A robot's waist tilts on a drive at the back and on a small ball bearing at the front. I need the stub that carries this front bearing from the pelvis plate.

Measured inward from the plate's front face:

- the plate is 5 mm thick and has a 14 mm reamed hole;
- the bearing's inner ring starts at 5.5 mm, is 5 mm wide and has a 12 mm bore;
- the bearing's outer ring sits in the tilting part, whose face is also at 5.5 mm.

The stub stays fixed in the plate. Plate and stub go on together from the front, after the bearing is in place, so the ring must accept the stub without force. The drive at the back fixes the position along the axis, and the bearing must not be loaded that way.

Radial load: 400 N at most, when the hanging robot is caught in a fall. Tilt is ±30°, dry. One a robot, 3,000 a year.

The stub has one tight fit and one loose one. The 14.04 mm seat is pressed into the plate's 14 mm hole up to a head 17 mm across and 1.5 mm thick. The journal is 11.98 mm, so it slides into the bearing with 0.02 mm play, and a 0.5 mm chamfer leads it in.

The seat needs such a lead too. A sharp inner edge, at the step to the journal, would stand 0.02 mm proud of the hole all round, so it would shave the hole and loosen the tight fit. That edge therefore has a chamfer 0.5 mm long and 0.2 mm deep. Its tip enters the hole with 0.18 mm to spare all round, and 4.5 mm of full seat is left.

The step between them lies flush with the plate's inner face, 0.5 mm short of the inner ring. The ring can therefore float, and the bearing sees no thrust.

Strength isn't the issue: 400 N acts 3 mm from the step, 1.2 N m on a 12 mm section, or about 7 MPa. So I choose 303 stainless, which cuts freely and doesn't rust in the fit. All diameters are turned in one holding from bar, which keeps journal and seat on one axis.

The model, in build123d:

```python
"""Waist pivot."""

import math
from typing import NamedTuple
from build123d import *

Z = Vector(0, 0, 1)


class Drive(NamedTuple):
    """A joint module. z runs out of the output face, which is z = 0."""
    name: str
    d: float
    length: float
    stand: float  # the output face stands so far before the mounting face
    recess: float  # z of the floor of the output's recess for the cable
    screw: int
    circle: float  # screws of the housing
    nose: float  # its pilot
    flange: float
    hub_circle: float  # screws of the output
    pilot: float
    hub_r: float  # radius of a link's flange on it
    bearing: tuple  # bore, circle of its rollers, pilot in the housing, width
    bosses: tuple  # circle and diameter of the carrier's three bosses
    gear: tuple  # outside, length, module
    stages: tuple  # from the motor on: teeth of the sun, width of the teeth
    motor: tuple  # outside, stack, length over the windings, air gap diameter, rotor bore, rim
    rating: tuple  # the motor's N m, rated and peak, and its turns a minute
    rotor_bearing: tuple
    shank: float  # across the flats of the first sun's hexagon
    tube: float
    tail_bearing: tuple  # carries the tube's far end, and the output's magnet, in the rotor shaft
    dowels: tuple  # of the output: number, diameter, length, and how far they stand in the link


LARGE = Drive("Large", 78, 56, 5.5, -8, 4, 68, 58, 54, 40, 28, 26, (47, 54.5, 61, 8), (38, 6), (62, 13, 0.65), ((20, 3), (20, 6)), (70, 10, 20, 51, 40, 2), (0.75, 2.2, 5300), (15, 21, 4), 11, 8, (8, 14, 4), (1, 4, 10, 4))
SLIP = 0.02
GAP = 0.5  # between a frame's ring and the link that turns in front of it
TAP_DRILL = {2: 1.6, 2.5: 2.05, 3: 2.5, 4: 3.3, 5: 4.2}
POINT = 0.3  # length of a 118 degree drill's point, in diameters
WAIST_BEARING = (12, 21, 5)


def outline(corners, inset=0, height=0):
    """A closed wire through corners (u, v, radius), set in by inset."""
    points = [Vector(u, v, height) for u, v, _ in corners]
    hand = math.copysign(1, sum(a.X * b.Y - b.X * a.Y for a, b in zip(points, points[1:] + points[:1])))
    ways = [(b - a).normalized() for a, b in zip(points, points[1:] + points[:1])]
    turns = [math.atan2(a.cross(b).Z, a.dot(b)) for a, b in zip(ways[-1:] + ways, ways)]
    points = [p + Z.cross(a + b) * (hand * inset / (1 + a.dot(b))) for p, a, b in zip(points, ways[-1:] + ways, ways)]
    radii = [max(r - inset * math.copysign(1, turn * hand), 0.8) if r else 0 for (_, _, r), turn in zip(corners, turns)]
    legs = [r * math.tan(abs(turn) / 2) for r, turn in zip(radii, turns)]
    room = [min(1, ((b - a).length - 0.2) / max(p + q, 1e-9)) for a, b, p, q in zip(points, points[1:] + points[:1], legs, legs[1:] + legs[:1])]
    ends, edges = [], []
    for k, point in enumerate(points):
        leg = legs[k] * min(room[k - 1], room[k])
        ends.append((point - ways[k - 1] * leg, point + ways[k] * leg))
    for k, (start, end) in enumerate(ends):
        if radii[k]:
            edges.append(Edge.make_tangent_arc(start, ways[k - 1], end))
        edges.append(Edge.make_line(end, ends[(k + 1) % len(ends)][0]))
    return Wire(edges)


def spun(profile, at=Plane.XY):
    """A solid of revolution from (radius, height, corner radius) or (radius, height)."""
    corners = [(*p, 0)[:3] for p in profile]
    return at * Solid.revolve(Plane.XZ * Face(outline(corners)), 360, Axis.Z)


def revolved(profile, bores=()):
    """A turned piece: its half section (radius, z) revolved about z, then its holes."""
    with BuildPart() as part:
        with BuildSketch(Plane.XZ):
            with BuildLine():
                Polyline(*profile, close=True)
            make_face()
        revolve(axis=Axis.Z)
        if bores:
            add([drilled(bore) for bore in bores], mode=Mode.SUBTRACT)
    return part.part


def drilled(bore):
    """What drill, tap and countersink take out."""
    at, way, d, depth, sink, ream, thread, lead = bore
    core = (TAP_DRILL[d] if thread else d) / 2
    steps = [(sink / 2 + lead, -lead), (d / 2, (sink - d) / 2)] if sink else [(d / 2, -lead)]
    steps += [(d / 2, thread), (core, thread)] if thread else []
    steps += [(core, depth), *([(core - 0.1, depth)] if ream else [])]
    return spun([(0, -lead), *steps, (0, steps[-1][1] + 2 * POINT * steps[-1][0])], Plane(origin=at, z_dir=way))


def plate_t(drive):
    return drive.stand - GAP


PELVIS_T = plate_t(LARGE)


def waist_pivot_profile():
    """z runs from the front plate's face toward the bearing. The journal slides into the inner ring, and the shoulder stays clear of it. A chamfer leads the seat into the plate's hole."""
    r, end = WAIST_BEARING[0] / 2, PELVIS_T + GAP + WAIST_BEARING[2]
    return [(r + 2.5, -1.5), (r + 2.5, 0), (r + 1.02, 0), (r + 1.02, PELVIS_T - 0.5), (r + 0.82, PELVIS_T), (r - SLIP / 2, PELVIS_T), (r - SLIP / 2, end - 0.5), (r - 0.5, end)]


profile = waist_pivot_profile()
bores = ()

result = revolved([(0, profile[0][1]), *profile, (0, profile[-1][1])], bores)
```
